Inside a pneumatic tool changer, this part turns air at 0.4 to 0.7 MPa into a stroke of 8.8 mm that moves a locking cam. It runs in a 30 mm bore, and forward of that in a 16 mm bore that has its own seal. Heights count from the plane where it stops going forward. The cam's shoulder sits at +13.1 mm. The cam has an 11 mm spigot, 4 mm long, and an M3 thread 2 mm off the axis at 195° for a screw from behind; no air may pass it. A 12.6 mm coil spring stands on a seat at −20.2 mm and must be 26.8 mm long when the piston is forward. A fixed 3 mm pin, 2.5 mm off the axis at 15°, reaches up to +9.1 mm and must keep the cam from turning. Going back, the piston meets a pad 20 mm across with a 16.4 mm well, 12.9 mm behind the forward plane. 1,500 a year.

The longest pieces must nest in the shortest length, so the rod is hollow: a 13 mm pocket takes the spring up to +6.6 mm and leaves a 1.5 mm wall. A 2.2 mm web closes the pocket. It holds the cam's screw in a 3.2 mm hole and slides on the guide pin with another.

I turn it from stainless 303. Rod, rim, ring groove and cam seat come in one chucking, so they share an axis. The rod is 15.95 mm and the head 29.9 mm, both plain greased fits.

The head is 3.7 mm thick, with a 1.9 mm groove for a 1.5 mm O-ring, squeezed about 13 % to keep drag low. On its back a 19.2 mm hub stands 0.4 mm proud. The hub alone meets the pad, and the rest of the head stays open to the lock air.

A recess 13.6 mm across and 0.75 mm deep takes a 1 mm O-ring under the cam's shoulder.

The model, in CadQuery:

```python
"""Piston. Origin: middle of the face that stops on the sleeve.."""

from math import cos, radians, sin
import cadquery as cq

BODY_H = 25.5
COVER_T = 2.5
CENTRING_H = 3
WRIST = CENTRING_H
FACE = WRIST + COVER_T + BODY_H
EDGE = 0.3
BORE_D = 30
RECESS_EDGE = 0.15
M3_CLOSE = 3.2
SPRING_POCKET_D = 13
GUIDE_R = 2.5
GUIDE_HOLE_D = 3.2
RUNNING_GLAND_DEPTH = 1.3
GLAND_W = 1.9
THIN_GLAND_DEPTH = 0.75
SLEEVE_H = 12
SLEEVE_BORE = 16
SHANK_L = 9.6
BALL_ANGLES = (15, 75, 135, 195, 255, 315)
CAM_H = 7.5
CAM_SUNK = 1
CAM_SPIGOT_D, CAM_SPIGOT_L, CAM_SEAL_D = 11, 4, 13.6
CAM_SCREW_R = 2
GUIDE_ANGLE = BALL_ANGLES[0]
CAM_SCREW_ANGLE = GUIDE_ANGLE + 180
PISTON_T, PISTON_HUB, PISTON_HUB_D, PISTON_PLAY, ROD_PLAY, ROD_WEB = 3.7, 0.4, 19.2, 0.1, 0.05, 2.5
PISTON_D, ROD_D = BORE_D - PISTON_PLAY, SLEEVE_BORE - ROD_PLAY
PISTON_AT = FACE - SHANK_L
CAM_AT = FACE + SLEEVE_H - CAM_SUNK - CAM_H
ROD_L = CAM_AT - PISTON_AT
ROD_POCKET_TOP = ROD_L - CAM_SPIGOT_L - ROD_WEB


def polar(r, angle, z=0):
    return (r * cos(radians(angle)), r * sin(radians(angle)), z)


r, rod, root, land = PISTON_D / 2, ROD_D / 2, BORE_D / 2 - RUNNING_GLAND_DEPTH, (PISTON_T - GLAND_W) / 2
back, hub, hollow = -PISTON_T - PISTON_HUB, PISTON_HUB_D / 2, SPRING_POCKET_D / 2
seat, seal, seal_floor, seat_floor = CAM_SPIGOT_D / 2, CAM_SEAL_D / 2, ROD_L - THIN_GLAND_DEPTH, ROD_L - CAM_SPIGOT_L - EDGE

section = [
    (0, ROD_POCKET_TOP), (hollow, ROD_POCKET_TOP),
    (hollow, back + EDGE), (hollow + EDGE, back),
    (hub, back), (hub + PISTON_HUB, -PISTON_T),
    (r - EDGE, -PISTON_T), (r, EDGE - PISTON_T),
    (r, land - PISTON_T), (root, land - PISTON_T), (root, -land), (r, -land),
    (r, -EDGE), (r - EDGE, 0),
    (rod, 0), (rod, ROD_L - EDGE), (rod - EDGE, ROD_L),
    (seal, ROD_L), (seal, seal_floor),
    (seat + RECESS_EDGE, seal_floor), (seat, seal_floor - RECESS_EDGE),
    (seat, seat_floor), (0, seat_floor),
]
piston = cq.Workplane("XZ").polyline(section).close().revolve(360, (0, 0, 0), (0, 1, 0))

# cam screw hole
piston = (
    piston.copyWorkplane(cq.Workplane("XY", origin=polar(CAM_SCREW_R, CAM_SCREW_ANGLE, ROD_L)))
    .pushPoints([(0, 0)])
    .hole(M3_CLOSE)
)

# guide hole, bevelled on the spring pocket side
piston = (
    piston.copyWorkplane(cq.Workplane("YX", origin=polar(GUIDE_R, GUIDE_ANGLE, ROD_POCKET_TOP)))
    .pushPoints([(0, 0)])
    .cskHole(GUIDE_HOLE_D, GUIDE_HOLE_D + 2 * EDGE, 90, depth=ROD_WEB)
)

result = piston
```
